The horizontal axis of a benchtop filling machine has its rails and belt in an open channel between two columns, and needs a front cover that keeps out drips and fingers while the carriage passes behind it and reaches round its long edges. Taking the columns' front faces as datum, with the centre of the axis as origin, M3 threads lie 238 mm to each side and 14.5 mm above and below; the columns' inner edges are 219 mm from the centre. The channel's walls end 7 mm behind the datum plane; their inner faces lie 42.5 mm above and below the centre, and their edges are rounded to 2 mm. Between them the belt runs round its pulleys, 17.5 mm behind the plane and 10 mm above and below the centre. The carriage runs 1 mm behind the datum plane, its arms pass 42 mm above and below the centre, and the head that they carry runs 15 mm in front; the cover bears no load but wiping, and 150 are made a year.

The cover spans 438 mm between the columns with a carriage 1 mm behind it, so it must be straight and stiff for its weight. An extruded section in 6063 gives that along its whole length, and each cover is then only sawn to 484 mm and drilled.

It is 82 mm wide, which leaves 1 mm to the carriage's arms at each edge, and 8 mm thick, which leaves 7 mm to the head in front. Behind, it is hollowed to a 3 mm skin. Two ribs, 8 mm wide and 14.5 mm off the centre, run to the back face: they stiffen the skin, and the screws clamp through solid metal.

The long edges are bevelled, and four fine grooves run along the front. The four holes are 3.4 mm and lie over the columns, outside the carriage's path.

The width keeps fingers from the belt. Between each long edge and the channel's wall a slot of 7.7 mm stays open for the carriage, and the belt runs onto its pulleys about 35 mm from it, where ISO 13857 asks for 20 mm behind a slot of 6 to 8 mm. A cover 75 mm wide would leave a slot of 9.4 mm about 32 mm from the pulleys, and there 80 mm is asked. The machine's vertical axis has its cover from the same extrusion, and its carriage's arms pass only 41 mm from the centre, where this section would rub; that carriage's designer is asked to mill their inner faces back to 42 mm, which leaves 1 mm there too.

The part in CadQuery (millimetres):

```python
"""X cover, lying on its back: x runs along it, y up the machine, and z forward from the columns' front faces."""

import cadquery as cq

CLEAR = {3: 3.4, 4: 4.5, 5: 5.5, 6: 6.6}
COVER_W, COVER_T, COVER_SCREW, X_COVER_L, X_COVER_HOLE = 82, 8, 14.5, 484, 238  # the width keeps fingers from the belt


def symmetric(half):
    """An outline from its half at positive x."""
    return [*half, *[(-x, y) for x, y in reversed(half)]]


def cover_section():
    """Section of the extrusion: bevelled edges, four fine grooves, ribs under its screws."""
    out = COVER_W / 2
    grooves = [p for y in (10, 3.3) for p in ((y + 0.6, COVER_T), (y, COVER_T - 0.6), (y - 0.6, COVER_T))]
    inside = [
        (COVER_SCREW - 4, COVER_T - 3),
        (COVER_SCREW - 4, 0),
        (COVER_SCREW + 4, 0),
        (COVER_SCREW + 4, COVER_T - 3),
        (out - 8.5, COVER_T - 3),
        (out - 3, COVER_T - 5),
        (out - 3, 0),
    ]
    return symmetric([*inside, (out, 0), (out, COVER_T - 3), (out - 8, COVER_T), *grooves])


def is_rounded(edge):
    """The rib roots and the outer bevels' lower edges."""
    c = edge.Center()
    rounded = (COVER_SCREW - 4, COVER_SCREW + 4, COVER_W / 2)
    return abs(c.z - (COVER_T - 3)) < 0.01 and any(abs(abs(c.y) - y) < 0.01 for y in rounded)


length = X_COVER_L
hole = X_COVER_HOLE

cover = (
    cq.Workplane("YZ")
    .polyline(cover_section())
    .close()
    .extrude(length / 2, both=True)
    .edges("|X")
    .filter(is_rounded)
    .fillet(0.5)
    .copyWorkplane(cq.Workplane("XY", origin=(0, 0, COVER_T)))
    .rarray(2 * hole, 2 * COVER_SCREW, 2, 2)
    .hole(CLEAR[3])
)

result = cover
```
